This shield closes the cable end of a motor standing inside a turning, oil-filled drum, and joins it to the fixed shaft. Heights run outward from the stator core's end face.

- Core: 90 mm across; four M4 screws on a 97 mm circle, at 45° to the axes.
- Winding head: 78 mm across, 22 mm high; a switch on it reaches 26 mm.
- Rotor bearing: 22 x 7 mm, from 19.5 mm, then a 1.2 mm spring washer. Air gap 0.3 mm.
- Shaft: steel, knurled, 17.04 mm, pressed in from 52 to 30 mm.
- Wiring outside, at radius 31 mm: lead grommet at 0° (12 mm hole, 3 mm panel); 2.5 mm cable ties at 90°, 180° and 270°. M4 earth screw at radius 34 mm, 225°.

Belt tension bends it with 22 Nm at 30 mm; a jam adds 1.13 Nm of torque. Oil must pass through. It warms by 60 K. The drum leaves 107.2 mm across and 69 mm of height. Yearly need: 20,000.

Core and rotor must share one axis, or the 0.3 mm air gap closes on one side. The shield is therefore one A380 die casting, a cup whose core register, bearing seat and shaft seat are turned in one chucking. Their bores step down from 90 to 22 to 17 mm, so a tool reaches all three from the core's side.

The shaft sits in a boss 22 mm long with walls of about 4.5 mm. Warming by 60 K opens the joint by about 0.01 mm, against a press of 0.04 mm. Four gussets spread the 22 Nm from the boss over the 3 mm end wall, out to radius 34 mm; its strength is still to be tested.

The end wall lies 5 mm above the winding head and 1 mm above the switch. Its thickness suits the grommet. Three other windows pass oil, each crossed by a cast bridge for a cable tie. The earth boss gives its thread 7 mm.

The screw ears reach radius 52.5 mm, 1.1 mm inside the turning drum.

The part in build123d (millimetres):

```python
"""Rear shield. One window takes the grommet for the stator's leads; the others have a tie bridge, and let the oil through beside it."""

from math import cos, radians, sin, tan
from build123d import *

RIB_T = 3
JOURNAL = 17
WALL = 3
STATOR_D = 90
ROTOR_BEARING_D = 22
ROTOR_BEARING_W = 7
ROTOR_BEARING_AT, ROTOR_SPRING = 19.5, 1.2
REGISTER, REGISTER_PLAY, SHIELD_BORE, SHIELD_D, SHIELD_RIM_D, SHIELD_H, SHIELD_HUB_D = 4, 0.03, 84.6, 89, 95, 30, 29
TIES = 4
TIE_D = 4
TIE_HOLE = 4.5
TIE_AT = 48.5
EAR_R = 4
EAR_TOP = 5
WINDOW_D = 15
WINDOW_AT = 31
BOSS_D = 26
BOSS_L = 22
EARTH_AT = 34
EARTH_ANGLE = 225
EARTH_H = 4
BRIDGE_ANGLES = {"leads": 90, "cores": 180, "earth": 270}
BRIDGE_W = 3.5
LEAD_HOLE = 12
ROTOR_SEAT_END = ROTOR_BEARING_AT + ROTOR_BEARING_W
DRAFT = tan(radians(1))
UP = (Align.CENTER, Align.CENTER, Align.MIN)


def polar(radius, angle):
    return radius * cos(radians(angle)), radius * sin(radians(angle))


def revolved(*corners):
    """A solid about z, from its section's corners: (r, z), or (r, z, fillet radius)."""
    with BuildPart() as solid:
        with BuildSketch(Plane.XZ) as section:
            Polygon(*[c[:2] for c in corners], align=None)
            for r, z, size in [c for c in corners if len(c) == 3]:
                fillet(section.vertices().sort_by_distance((r, z, 0))[0], size)
        revolve(axis=Axis.Z)
    return solid.part


def lean(depth):
    """How far a die casting's inside wall leans over its depth; an outside wall takes half."""
    return abs(depth) ** 0.5 / 6


def ribs(count, inner, outer, foot, top, width=RIB_T, start=0, draft=1):
    """Radial bars with draft, which narrow from their foot to that width at the top."""
    with BuildPart() as bars:
        with BuildSketch(Plane.XY.offset(foot)):
            with PolarLocations((inner + outer) / 2, count, start):
                Rectangle(outer - inner, width + 2 * abs(top - foot) * tan(radians(draft)))
        extrude(amount=top - foot, taper=draft)
    return bars.part


def shield_cup(first_window=WINDOW_D):
    """A cup with register, ears, windows and a hub."""
    floor, hub = SHIELD_H - WALL, ROTOR_BEARING_AT - 0.5
    with BuildPart() as cup:
        add(revolved((0, hub), (SHIELD_HUB_D / 2, hub), (SHIELD_HUB_D / 2 + lean(floor - hub), floor, 1), (SHIELD_BORE / 2 - lean(floor), floor, 1.5), (SHIELD_BORE / 2, 0),
                     ((STATOR_D + REGISTER_PLAY) / 2, 0), ((STATOR_D + REGISTER_PLAY) / 2, -REGISTER), (SHIELD_RIM_D / 2 + 0.2, -REGISTER), (SHIELD_RIM_D / 2, 2),
                     (SHIELD_D / 2, 2, 0.8), (SHIELD_D / 2 - lean(SHIELD_H) / 2, SHIELD_H, 3), (0, SHIELD_H)))
        with BuildSketch(Plane.XY.offset(-REGISTER)):
            with PolarLocations(TIE_AT, TIES, 180 / TIES):
                Circle(EAR_R)
        extrude(amount=REGISTER + EAR_TOP, taper=2)
        with Locations((0, 0, -REGISTER)):
            Cylinder((STATOR_D + REGISTER_PLAY) / 2, REGISTER, align=UP, mode=Mode.SUBTRACT)
        for k, d in enumerate([first_window, *[WINDOW_D] * (TIES - 1)]):
            with Locations((*polar(WINDOW_AT, k * 360 / TIES), floor)):
                Cone(d / 2 - lean(WALL), d / 2, WALL, align=UP, mode=Mode.SUBTRACT)
    return cup.part


def shield_bore(seat_end, bore):
    r, hub = ROTOR_BEARING_D / 2, ROTOR_BEARING_AT - 0.5
    return [(r + 0.5, hub), (r, hub + 0.5), (r, seat_end), (bore / 2, seat_end)]


def tie_bridge():
    """Cast across a window; a cable tie goes round it and the wires that lie on it."""
    with BuildPart() as bridge:
        with BuildSketch(Plane.XZ) as section:
            Trapezoid(BRIDGE_W, WALL, 84, align=(Align.CENTER, Align.MAX))
            fillet(section.vertices().group_by(Axis.Y)[-1], 0.8)
        extrude(amount=WINDOW_D / 2 + 1, both=True)
    return bridge.part


end = SHIELD_H + BOSS_L
with BuildPart() as shield:
    add(ribs(TIES, BOSS_D / 2 - 2, EARTH_AT + 2, SHIELD_H, end, RIB_T, 180 / TIES))
    add(revolved((0, SHIELD_H), (EARTH_AT, SHIELD_H), (BOSS_D / 2 - 1, end - 3), (0, end - 3)), mode=Mode.INTERSECT)  # gussets
    add(shield_cup(LEAD_HOLE + 2 * lean(WALL)))
    with Locations((0, 0, SHIELD_H)):
        with Locations(*[Location((*polar(WINDOW_AT, a), 0), a) for a in BRIDGE_ANGLES.values()]):
            add(tie_bridge())
        Cone(BOSS_D / 2 + BOSS_L * DRAFT, BOSS_D / 2, BOSS_L, align=UP)
        with Locations(polar(EARTH_AT, EARTH_ANGLE)):
            Cone(TIE_D + 0.2, TIE_D, EARTH_H, align=UP)
            Cylinder(TIE_D / 2, 2 * EARTH_H, mode=Mode.SUBTRACT)
    add(revolved((0, ROTOR_BEARING_AT - 0.5), *shield_bore(ROTOR_SEAT_END + ROTOR_SPRING, JOURNAL), (JOURNAL / 2, end), (0, end)), mode=Mode.SUBTRACT)
    with PolarLocations(TIE_AT, TIES, 180 / TIES):
        Cylinder(TIE_HOLE / 2, 2 * EAR_TOP, mode=Mode.SUBTRACT)

result = shield.part
```
